- Front end of a 2 kW servo motor: it bolts the motor to a machine, carries the front bearing and holds the shaft seal. Datum: the mounting face; "behind" is toward the motor.
- Machine: pilot 110 h7, 6 high; four M8 bolts on a 145 circle at 45°; face 130 square.
- Housing: starts 12 behind; bore 116, sealed by an O-ring 113 × 1.5; M5 threads at ±32 across and ±58.5 up and down. Nothing may stand above the mounting face there.
- Bearing 52 × 15, from 5 to 20 behind. A flat ring with four M4 screws on a 61 circle at 45° must clamp it from behind.
- Seal 40 × 7, 0.3 inside the pilot's front; shaft 25, with a circlip just in front of the bearing, 34 across while it is being fitted.
- Bearing load 700 N running, 1,770 N for 3 s; 286 N axial.
- Coolant outside, IP65. 4,000 a year.

Cut from solid, this shape would turn most of a 26 mm thick block into chips. At 4,000 a year a die pays, so it is cast in A380, with 0.5 mm left on the faces that are turned.

The section stays thin: a 4 mm web joins pilot and bearing hub, with eight ribs behind it. The mounting face is cored out 7.5 mm deep between the bolt bosses, which avoids thick, porous corners.

The bearing seat ends 19.8 mm behind the face, so the outer ring stands 0.2 mm proud and the clamp ring presses on it. At 1,770 N the seat sees about 1,770 / (52 × 14.3) = 2.4 MPa.

The M4 threads are blind, so no oil gets round the seal through them. The M5 heads sink into 5.5 mm counterbores. A spigot 5 mm long, with an O-ring groove, centres and seals the housing.

The part in build123d (millimetres):

```python
"""Front flange."""

import math
from build123d import *

FRAME = 130
HALF = FRAME / 2
FLANGE_T = 12
TIE_HOLES = [(sx * 32, sy * 58.5) for sy in (1, -1) for sx in (1, -1)]  # M5, into the housing
SPIGOT_L = 5
SPIGOT_PLAY = 0.04
ORING_GROOVE_W = 2.1
ORING_GROOVE_DEPTH = 1.2
STOCK = 0.5  # on cast faces that are machined
DRAFT = 1.5
CORE_DRAFT = 3
LEAD_IN = 0.5
PITCH = {2.5: 0.45, 3: 0.5, 4: 0.7, 5: 0.8, 6: 1}
CLEAR = {2.5: 2.9, 3: 3.4, 4: 4.5, 5: 5.5, 6: 6.6}
FRONT_BORE = 116
FLANGE_CORNERS = 165
PILOT_D, PILOT_H = 110, 6
MOUNT_PCD, MOUNT_HOLE = 145, 9
TIE_SEAT_D, TIE_SEAT_DEPTH = 9.5, 5.5
FLANGE_WEB, FLANGE_HUB_R, RIB_T = 4, 31, 3.5
POCKET_RIM, POCKET_DEPTH, MOUNT_BOSS_D, TIE_BOSS_D = 2.5, 7.5, 15, 13  # the mounting face is cored out
SEAL = (25, 40, 7)  # shaft, bore, width
FRONT_BEARING, FRONT_BEARING_AT = (25, 52, 15), -20  # 6205 and its rear face
RETAINER_BORE = 45
RETAINER_PCD = 61
RETAINER_NIP, RETAINER_THREAD = 0.2, 8  # the ring stands proud of its seat, so that the retainer grips even the narrowest one of ISO 492
DISH_AT = 2  # the floor inside the pilot
SLIP = 0.02


def polar(r, angle):
    return r * math.cos(math.radians(angle)), r * math.sin(math.radians(angle))


def circle_of(r, angles):
    return [polar(r, a) for a in angles]


def slope(angle):
    return math.tan(math.radians(angle))


def outline(points, plane=Plane.XY):
    """A closed outline with its corner radii."""
    with BuildSketch(plane) as flat:
        Polygon(*[p[:2] for p in points], align=None)
        for radius in {p[2] for p in points if len(p) > 2}:
            corners = [Vector(p[:2]) for p in points if p[2:] == (radius,)]
            fillet([v for v in flat.vertices() if any((Vector(v) - c).length < 1e-4 for c in corners)], radius)
    return flat.sketch


def section(points):
    """The half section of a round piece."""
    return outline(points, Plane.XZ)


def post(d, z0, z1, angle):
    """A round boss or core pin that is d across at z1, its tip, and widens toward z0."""
    with BuildPart() as body:
        revolve(section([(0, z0), (d / 2 + abs(z1 - z0) * slope(angle), z0), (d / 2, z1), (0, z1)]), Axis.Z)
    return body.part


def drafted(flat, height, angle, radius=0):
    """A prism on that sketch whose walls lean in, its tip's edges rounded; a negative height goes toward -z."""
    with BuildPart() as prism:
        extrude(flat, abs(height), dir=(0, 0, math.copysign(1, height)))
        neutral = Plane((0, 0, flat.bounding_box().min.Z), z_dir=(0, 0, math.copysign(1, height)))
        draft(prism.faces().filter_by(lambda f: abs(f.normal_at().Z) < 0.5), neutral, angle)
        if radius:
            fillet(prism.faces().sort_by(Axis.Z)[-1 if height > 0 else 0].edges(), radius)
    return prism.part


def drill_depth(d, thread):
    return thread + 3 * PITCH[d]


def tapped(d, thread):
    """A blind tapped hole from z = 0 downward, with its tap drill."""
    core, deep = (d - PITCH[d]) / 2, drill_depth(d, thread)
    with BuildPart() as hole:
        revolve(section([(0, 0), (d / 2, 0), (d / 2, -thread), (core, -thread), (core, -deep), (0, -deep - core * slope(20))]), Axis.Z)
    return hole.part


def under(z):
    """A face that looks toward -z."""
    return Plane((0, 0, z), x_dir=(1, 0, 0), z_dir=(0, 0, -1))


def spigot(bore, face, way):
    """The flange's spigot with its O-ring groove, from its tip to the face that seats on the housing."""
    r, root = (bore - SPIGOT_PLAY) / 2, bore / 2 - ORING_GROOVE_DEPTH
    a, b = (SPIGOT_L + ORING_GROOVE_W) / 2, (SPIGOT_L - ORING_GROOVE_W) / 2
    steps = [(r - 0.3, SPIGOT_L), (r, SPIGOT_L - 0.6), (r, a), (root, a), (root, b), (r, b), (r, 0)]
    return [(x, face + way * z) for x, z in steps]


CORNERS = (45, 135, 225, 315)
MOUNT_HOLES = circle_of(MOUNT_PCD / 2, CORNERS)
RETAINER_HOLES = circle_of(RETAINER_PCD / 2, CORNERS)
BEARING_FRONT = FRONT_BEARING_AT + FRONT_BEARING[2]
SEAL_AT = PILOT_H - SEAL[2] - 0.3
FLANGE_HOLE_R = 18  # clears the circlip
FLANGE_HUB_AT = FRONT_BEARING_AT + RETAINER_NIP
FLANGE_BEARING_BORE = [(FRONT_BEARING[1] / 2 + LEAD_IN, FLANGE_HUB_AT), (FRONT_BEARING[1] / 2, FLANGE_HUB_AT + LEAD_IN), (FRONT_BEARING[1] / 2, BEARING_FRONT),
                       (RETAINER_BORE / 2, BEARING_FRONT), (RETAINER_BORE / 2, BEARING_FRONT + 1), (FLANGE_HOLE_R, BEARING_FRONT + 1), (FLANGE_HOLE_R, SEAL_AT)]
FLANGE_SEAL_BORE = [(SEAL[1] / 2 + 0.3, PILOT_H), (SEAL[1] / 2, PILOT_H - 1), (SEAL[1] / 2, SEAL_AT)]
FLANGE_SPIGOT = spigot(FRONT_BORE, -FLANGE_T, -1)
FLANGE_PILOT = [((PILOT_D - SLIP) / 2 - LEAD_IN, PILOT_H), ((PILOT_D - SLIP) / 2, PILOT_H - LEAD_IN), ((PILOT_D - SLIP) / 2, 0)]


def flange_pockets():
    """Between the pilot, the rim and the screws."""
    rim, mount, (x, y), boss = HALF - POCKET_RIM, MOUNT_HOLES[0][0] - MOUNT_BOSS_D / 2, TIE_HOLES[0], TIE_BOSS_D / 2
    hook = [(rim, mount + 6.5, 1.2), (mount + MOUNT_BOSS_D, mount + 6.5, 1.2), (mount + MOUNT_BOSS_D, mount, 5), (mount, mount, 1.2)]  # round a mounting hole
    side = [*[(a, -b, r) for a, b, r in hook[::-1]], *hook]
    top = [(boss - x, mount), (x - boss, mount), (x - boss, rim, 1.5), (boss - x, rim, 1.5)]
    corner = [(x + 1, mount), *[(b, a, r) for a, b, r in hook[::-1]], (x + boss, rim, 1.2), (x + boss, y - boss, 3), (x + 1, y - boss, 1.2)]
    with BuildSketch(Plane.XY.offset(STOCK)) as pockets:
        with PolarLocations(0, 2):
            for points in (side, top, corner, [(-p[0], *p[1:]) for p in corner[::-1]]):
                add(outline(points))
        Circle(PILOT_D / 2 + POCKET_RIM, mode=Mode.SUBTRACT)
        fillet([v for v in pockets.vertices() if abs(math.hypot(v.X, v.Y) - PILOT_D / 2 - POCKET_RIM) < 1e-4 and abs(v.Y) > 1], 1.2)
    return pockets.sketch


def flange_casting():
    back, front, dish, floor = -FLANGE_T - STOCK, PILOT_H + STOCK, DISH_AT, DISH_AT - FLANGE_WEB
    tip, hub = back - SPIGOT_L, FLANGE_HUB_AT - STOCK
    pilot, seat, bore, seal = PILOT_D / 2 + STOCK, FRONT_BORE / 2 + STOCK, FRONT_BEARING[1] / 2 - STOCK, SEAL[1] / 2 - STOCK
    with BuildPart() as casting:
        with BuildSketch(Plane.XY.offset(back)) as plate:
            Rectangle(FRAME, FRAME)
            Circle(FLANGE_CORNERS / 2, mode=Mode.INTERSECT)
            fillet(plate.vertices(), 1.5)
        extrude(amount=FLANGE_T + 2 * STOCK, taper=DRAFT)
        with Locations((0, 0, 0)):
            Hole(PILOT_D / 2 - 1)
        revolve(section([
            (seal, front), (seal + 3.7, front), (seal + 4, dish, 1.5), (pilot - 4, dish, 1.5), (pilot - 3.7, front),
            (pilot - 0.1, front), (pilot + 0.1, STOCK), (seat + 0.1, back), (seat - 0.1, tip), (seat - 4.3, tip), (pilot - 3.2, floor, 2),
            (FLANGE_HUB_R + 0.8, floor, 2), (FLANGE_HUB_R, hub), (bore + 0.3, hub), (bore - 0.4, BEARING_FRONT - STOCK, 1), (FLANGE_HOLE_R - STOCK, BEARING_FRONT - STOCK),
            (FLANGE_HOLE_R - STOCK - 0.3, SEAL_AT + STOCK), (seal - 0.4, SEAL_AT + STOCK, 0.8)]), Axis.Z)
        with BuildSketch(Plane.XY.offset(floor + 1)):
            with PolarLocations((FLANGE_HUB_R + pilot) / 2, 8, CORNERS[0] / 2):
                Rectangle(pilot - FLANGE_HUB_R, RIB_T + 0.6)
        extrude(amount=back - floor - 1, taper=CORE_DRAFT)
        with Locations(*RETAINER_HOLES):
            add(post(8.5, floor + 1, hub, DRAFT))
            add(post(2.5, hub, hub + 10, DRAFT), mode=Mode.SUBTRACT)
            add(post(3.1, dish, dish - 9, CORE_DRAFT), mode=Mode.SUBTRACT)
        for pocket in flange_pockets().faces():
            add(drafted(pocket, -POCKET_DEPTH - STOCK, CORE_DRAFT, 0.6), mode=Mode.SUBTRACT)
        with Locations(*MOUNT_HOLES):
            add(post(MOUNT_HOLE - 1.8, STOCK, back, CORE_DRAFT), mode=Mode.SUBTRACT)
        with Locations(*TIE_HOLES):
            add(post(TIE_SEAT_D - 1.4, STOCK, STOCK - TIE_SEAT_DEPTH, CORE_DRAFT), mode=Mode.SUBTRACT)
    return casting.part


with BuildPart() as flange:
    add(flange_casting())
    revolve(section([*FLANGE_SEAL_BORE, *FLANGE_BEARING_BORE[::-1], (45, FLANGE_HUB_AT), (45, FLANGE_SPIGOT[0][1]), *FLANGE_SPIGOT, (FRAME, -FLANGE_T),
                     (FRAME, 0), *FLANGE_PILOT[::-1]]), Axis.Z, mode=Mode.INTERSECT)
    with Locations(*MOUNT_HOLES):
        Hole(MOUNT_HOLE / 2)
    with Locations(*TIE_HOLES):
        CounterBoreHole(CLEAR[5] / 2, TIE_SEAT_D / 2, TIE_SEAT_DEPTH)
    with Locations(under(FLANGE_HUB_AT)), Locations(*RETAINER_HOLES):
        add(tapped(4, RETAINER_THREAD), mode=Mode.SUBTRACT)  # blind, so that no oil passes the seal by

result = flange.part
```
